This is the basin of a wall-hung hand wash sink for kitchens, in which two hands are washed under a spout: at least 240 mm across and 90 mm deep. Measured from the top of the deck on the basin's axis, it joins a 1 mm stainless deck with a 283 mm round hole, with no step or gap to hold dirt. Below, it carries a G1 1/4 waste whose strainer needs a 45 mm hole and a flat seat for a 62 mm flange, 1 mm thick; the waste takes 50 mm under that seat, and everything must stay within 170 mm of the deck's top. A valve 84 mm down keeps clear only beyond a radius of 127 mm. It must drain fully and stand daily washdown. We need 3,000 a year.

The deck is stainless, so the bowl is 304 of the same 1 mm, which lets the two be butt welded and ground flush. The seam lies on a narrow flat outside the rim's curve, where a grinder can reach it.

One deep draw makes it. The blank is about 395 mm, which leaves a 10 mm flange outside the seam to hold during the draw and trim off after it. That is only 1.45 times the mouth, and the wall opens upward by 3 degrees to leave the punch. The mouth is 272 mm and the depth 105 mm.

A 92 mm radius joins wall and floor. It leaves a flat ring less than 6 mm wide round the drain, so water has almost nowhere to stand, and it pulls the bowl in to a radius of about 104 mm beside the valve. The drain's seat is sunk 3 mm, which puts the 1 mm strainer flange 2 mm below the floor. The seat ends 108 mm down and leaves 62 mm for the waste. The 45 mm hole is pierced after drawing, so that it stays round.

The model, in CadQuery:

```python
"""Bowl."""

from math import radians, tan
import cadquery as cq

SHEET = 1
BOWL_D, BOWL_RIM_R, BOWL_DRAFT = 272, 4, 3
BOWL_SEAM_D = 283  # the bowl is welded into the deck and ground flush
BOWL_DEPTH, BOWL_R, DRAIN_D, RECESS_D, RECESS = 105, 92, 45, 64, 3  # bowl floor for a G1 1/4 waste


def side(points, radii, distance):
    """Ends of the lines and arcs at a distance to the left of a filleted polyline."""
    points = [cq.Vector(*p) for p in points]
    along = [(b - a).normalized() for a, b in zip(points, points[1:])]
    shift = [cq.Vector(-d.y, d.x) * distance for d in along]
    ends = [points[0] + shift[0]]
    for i, r in enumerate(radii):
        length = r * tan(along[i].getAngle(along[i + 1]) / 2)
        ends.append(points[i + 1] - along[i] * length + shift[i])
        ends.append(points[i + 1] + along[i + 1] * length + shift[i + 1])
    ends.append(points[-1] + shift[-1])
    return [(p.x, p.y) for p in ends]


def draw(sketch, ends):
    """Lines and tangent arcs by turns, from the first end to the last."""
    for i, end in enumerate(ends[1:]):
        if i % 2 == 0:
            sketch = sketch.lineTo(*end)
        else:
            sketch = sketch.tangentArcPoint(end, relative=False)
    return sketch


def section(points, t, radii):
    """Section of sheet along its middle line."""
    lower, upper = side(points, radii, -t / 2), side(points, radii, t / 2)
    sketch = draw(cq.Workplane("XZ").moveTo(*lower[0]), lower)
    return draw(sketch.lineTo(*upper[-1]), upper[::-1]).close()


def bowl_line():
    """Middle line of the bowl from the drain to the seam, and the radii at its corners."""
    top, floor, r = -SHEET / 2, -BOWL_DEPTH - SHEET / 2, (BOWL_D + SHEET) / 2
    points = [(DRAIN_D / 2, floor - RECESS), (RECESS_D / 2, floor - RECESS), (RECESS_D / 2 + 5, floor),
              (r - BOWL_DEPTH * tan(radians(BOWL_DRAFT)), floor), (r, top), (BOWL_SEAM_D / 2, top)]
    return points, [4, 4, BOWL_R, BOWL_RIM_R + SHEET / 2]


points, radii = bowl_line()
result = section(points, SHEET, radii).revolve(360, (0, 0, 0), (0, 1, 0))
```
